- Job: the gripping face of a clamp that turns oily sheet steel parts over. Two pads face each other with the part between them.
- It is bonded to a flat metal shoe, 110 by 150 mm with 15 mm corner radii. Datum: the shoe's centre.
- A 12 mm sensor looks through a 20 mm hole in the shoe at the datum. Its face should end 2 mm behind the gripping face.
- Clamping force: 205 N, with up to 40 N of part weight on top when the part lies flat.
- Halfway round, the part stands on edge, and its 39 N hang by friction alone.
- The pad mustn't mark the sheet.
- Drawing oil on every part.
- 120 a year, plus spares.

Oil is the difficulty. With the part on edge, two faces at 205 N hold 39 N, so friction must reach 39 / (2 × 205) = 0.095. A smooth pad could float on the oil film. I cut twelve slots, each 42 by 4 mm, in two columns, to take up the film under the sheet. Whether the grip is enough on the oiliest parts is to be tested.

NBR withstands oil and doesn't scratch. The pad is 3 mm sheet, cut to the shoe's outline, so no mould is needed for 120 a year. About 14,000 mm² of face remain, and 245 N presses on them with only 0.017 MPa.

A 20 mm hole in the middle lets the sensor see the sheet. The nearest slots stay almost 9 mm from its edge, and the outer ends of all slots stop 9 mm inside the pad's sides, so the rim holds together when a worn pad is peeled off.

CAD program (CadQuery, mm):

```python
"""Paddle pad."""

import cadquery as cq


def grid(xs, ys):
    return [(x, y) for x in xs for y in ys]


def pair(spacing, middle=0):
    return (middle - spacing / 2, middle + spacing / 2)


PAD_W, PAD_L, PAD_T, PAD_EYE = 110, 150, 3, 20
PAD_DRAINS = grid(pair(50), (-60, -40, -20, 20, 40, 60))  # slots take up the sheet's oil

pad = (
    cq.Workplane("XY")
    .rect(PAD_W, PAD_L)
    .extrude(PAD_T)
    .edges("|Z")
    .fillet(15)
)
drains = cq.Workplane("XY").pushPoints(PAD_DRAINS).slot2D(42, 4).extrude(PAD_T)
eye = cq.Workplane("XY").circle(PAD_EYE / 2).extrude(PAD_T)

result = pad.cut(drains).cut(eye)
```
